On a plate-loaded machine the lifting rope pulls the weight arm through a rod end, and this boss holds that rod end beside the arm. The arm is a 60 mm square tube with 3 mm walls. Measured from the arm's middle plane, the rope's line of pull is 60 mm to one side. The rod end's ball is 16 mm wide, centred on that line, and turns on a 12 mm shoulder screw whose M10 thread is 13 mm long beyond a 3 mm neck. The rope pulls square to the boss with 1.5 kN when the arm carries 100 kg of plates and 2.3 kN with a full sleeve of 160 kg, rising and falling with every repetition. The gym is dry but sweaty. 600 are needed per year.

The boss has to bring a thread out to the rod end's face, 52 mm from the arm's middle, and carry the rope's pull back to the tube. The rope acts 30 mm outside the tube's wall, so 2.3 kN gives 69 N·m there. A 22 mm round in S235 sees about 68 MPa with the drilled thread hole counted. With 100 kg of plates it sees 44 MPa, low enough for a load that repeats all day. At the weld, 68 MPa is good for over a million repetitions, more than a full sleeve will ever make.

The boss is 85 mm long, because it runs through both walls of the arm and stands 3 mm out behind. Welded at two places 60 mm apart, it does not depend on one thin wall.

It is turned from bar, with 0.5 mm chamfers on the ends. The M10 thread is 20 mm deep, so the screw's shoulder clamps on the end face before the thread runs out. The thread is masked when the arm is powder-coated.

The part in CadQuery (millimetres):

```python
"""Rope boss. z = 0 is its plain end, 33 mm behind the arm's middle plane; z runs toward the rod end."""

import cadquery as cq

SQUARE = (60, 60, 3)
HALF_SQUARE = SQUARE[0] / 2
PITCH = {3: 0.5, 5: 0.8, 6: 1, 8: 1.25, 10: 1.5, 12: 1.75, 18: 1.5}
TAP_DRILL = {3: 2.5, 5: 4.2, 6: 5, 8: 6.8, 10: 8.5, 12: 10.2, 18: 16.5}
DRIVE_X = -580
ROPE_X = -520
EYE_TAP = 20
BOSS_D = 22
EYE_L = 16
EYE_X = ROPE_X - EYE_L / 2
BOSS_FROM = DRIVE_X - HALF_SQUARE - 3


def rod(d, z0, z1):
    return cq.Workplane("XY", origin=(0, 0, z0)).circle(d / 2).extrude(z1 - z0)


def blind(d, depth, mouth):
    """A drilled hole with its point, down the z axis from mouth."""
    point = 0.3 * d
    return (
        cq.Workplane("XZ", origin=(0, 0, mouth))
        .polyline([(0, 0), (d / 2, 0), (d / 2, -depth), (0, -depth - point)])
        .close()
        .revolve(360, (0, 0, 0), (0, 1, 0))
    )


def tapped(d, depth, mouth):
    drilled = blind(TAP_DRILL[d], depth + 3 * PITCH[d], mouth)
    return drilled.union(rod(d, mouth - depth, mouth))


boss = (
    rod(BOSS_D, 0, EYE_X - BOSS_FROM)
    .edges("%CIRCLE")
    .chamfer(0.5)
    .cut(tapped(10, EYE_TAP, EYE_X - BOSS_FROM))
)

result = boss
```
